Needed: a hand-set swing arm that carries a small press cylinder. Datum is the pivot axis, with u along the arm, v to its left, and heights from the tooth plane of the lock.

- Pivot: a 12 mm sleeve up to height 8.5; the arm turns on it and lifts 2.5 mm. An M8 knob clamps through a 24 mm washer.
- Lock: a toothed ring, 38 × 28 mm, its back at height 4; four 3 mm pins, 2.5 mm long, on a 33 mm circle at 45° to u.
- Stop: a fixed 5 mm pin up to height 5, at 10 mm radius, moving between −74° and −134° from u.
- Slide: its top lies at height 0.4. M5 screws with 10 mm washers at u 90 and 132, v −8, need 20 mm of travel at −45°.

The press pulls outwards with 220 N at height 8.4, up to 62 mm to the right. Robot-carried; 20 a year.

The slot faces are clamped again at every resetting, so the arm is milled from 7075, which marks less than softer aluminium. Stress doesn't ask for it: at the neck beside the eye, the weakest place at 16.7 mm wide, the offset pull gives about 33 MPa, and at the long window under 20 MPa.

The eye is 42 mm across and 10 mm thick. From below it takes the ring, 3.6 mm deep, round a central boss, so that only the teeth touch. The stop groove runs in that boss, 5.2 mm wide and 5 mm deep, and the pin stays in it when the arm is lifted. On top, a spot face 1 mm deep seats the washer 0.9 mm above the sleeve's end, so the knob clamps the arm and not the sleeve.

The beam is 30 mm wide. Two slots, 5.2 mm wide, have sunk seats for the washers. The arm's end is cut parallel to them, which keeps an even wall. A 5 mm deep recess and two windows take out weight.

The part in CadQuery (millimetres):

```python
"""Arm. x is u and y is v, from the pivot axis; z = 0 is the arm's underside, at height 0.4 above the tooth plane."""

import math

import cadquery as cq

PIN_TIGHT = 0.02  # undersize reamers for the ring's pins
PIVOT_D = 12
PIVOT_PLAY = 0.04
STOP_D = 5
STOP_R = 10
STOP_ANGLE = 45
STOP_OUT = 5
RING_D = 38
RING_BORE = 28
RING_H = 4
RING_PINS = 4
RING_PIN_D = 3
RING_PIN_HOLE = 2.8
BOSS_D = RING_BORE - 0.1
ARM_SEAT_D = RING_D + 0.4
ARM_GAP = 0.4
ARM_SEAT_DEPTH = RING_H - ARM_GAP
ARM_LEAST = 29
ARM_MOST = 89
ARM_T, ARM_L, ARM_W, ARM_MID = 10, 148, 30, -8
ARM_EYE_D, ARM_BORE, SPOT_D, SPOT_DEPTH = 42, PIVOT_D + PIVOT_PLAY, 32, 1
ARM_NECK, ARM_END, ARM_R = 14, 134, 5  # slanted edges: where they cross the u axis
RECESS_SIDES, RECESS_START, RECESS_FLOOR, RECESS_R = (-15, 4), 29, 5, 3
LONG_WINDOW_SIDE, LONG_WINDOW_END = -7, 70
SHORT_WINDOW_SIDES, SHORT_WINDOW_ENDS = (-13, 0), (95, 109)
SLOT_US, SLOT_ANGLE, SLOT_TRAVEL, SLOT_W, SLOT_SEAT_W = (90, 132), -45, 20, 5.2, 10.6
GROOVE_W, GROOVE_DEPTH = STOP_D + 0.2, STOP_OUT


def rounded_polygon(points, radius, z=0):
    return cq.Workplane("XY", origin=(0, 0, z)).polyline(points).close().extrude(ARM_T).edges("|Z").fillet(radius)


def arm_blank():
    far, near = ARM_MID - ARM_W / 2, ARM_MID + ARM_W / 2
    eye = cq.Workplane("XY").circle(ARM_EYE_D / 2).extrude(ARM_T)
    return (
        cq.Workplane("XY")
        .polyline([(ARM_NECK - far, far), (ARM_L, far), (ARM_L, ARM_END - ARM_L), (ARM_END - near, near), (ARM_NECK - near, near)])
        .close()
        .extrude(ARM_T)
        .union(eye)
        .edges("|Z")
        .fillet(ARM_R)
    )


def arm_slots(width, z=0):
    return (
        cq.Workplane("XY", origin=(0, 0, z))
        .pushPoints([(u, ARM_MID) for u in SLOT_US])
        .slot2D(SLOT_TRAVEL + width, width, SLOT_ANGLE)
        .extrude(ARM_T)
    )


def arm_recess():
    far, near = RECESS_SIDES
    return rounded_polygon([(RECESS_START - far, far), (ARM_L + ARM_W, far), (ARM_L + ARM_W, near), (RECESS_START - near, near)], RECESS_R, RECESS_FLOOR)


def arm_windows():
    far, near = LONG_WINDOW_SIDE, RECESS_SIDES[1]
    (low, high), (start, end) = SHORT_WINDOW_SIDES, SHORT_WINDOW_ENDS
    return [rounded_polygon([(RECESS_START - far, far), (LONG_WINDOW_END + far, far), (LONG_WINDOW_END + near, near), (RECESS_START - near, near)], RECESS_R),
            rounded_polygon([(start - low, low), (end - low, low), (end - high, high), (start - high, high)], RECESS_R)]


def arm_groove():
    """The stop pin runs in this groove under the eye."""
    start, end = STOP_ANGLE - 90 - ARM_MOST, STOP_ANGLE - 90 - ARM_LEAST
    middle = (start + end) / 2
    inner, outer = STOP_R - GROOVE_W / 2, STOP_R + GROOVE_W / 2

    def at(radius, angle):
        return radius * math.cos(math.radians(angle)), radius * math.sin(math.radians(angle))

    return (
        cq.Workplane("XY")
        .moveTo(*at(outer, start))
        .threePointArc(at(outer, middle), at(outer, end))
        .tangentArcPoint(at(inner, end), relative=False)
        .threePointArc(at(inner, middle), at(inner, start))
        .tangentArcPoint(at(outer, start), relative=False)
        .close()
        .extrude(GROOVE_DEPTH)
    )


ring_seat = cq.Workplane("XY").circle(ARM_SEAT_D / 2).circle(BOSS_D / 2).extrude(ARM_SEAT_DEPTH)
pin_holes = (
    cq.Workplane("XY", origin=(0, 0, ARM_SEAT_DEPTH))
    .polarArray((RING_D + RING_BORE) / 4, 180 / RING_PINS, 360, RING_PINS)
    .circle((RING_PIN_D - PIN_TIGHT) / 2)
    .extrude(RING_PIN_HOLE)
)

arm = arm_blank()
for pocket in (arm_recess(), arm_slots(SLOT_SEAT_W, RECESS_FLOOR)):
    arm = arm.cut(pocket)
for opening in (*arm_windows(), arm_slots(SLOT_W)):
    arm = arm.cut(opening)
arm = arm.cut(arm_groove()).cut(ring_seat).cut(pin_holes)
arm = arm.faces(">Z").workplane(origin=(0, 0, ARM_T)).cboreHole(ARM_BORE, SPOT_D, SPOT_DEPTH)

result = arm
```
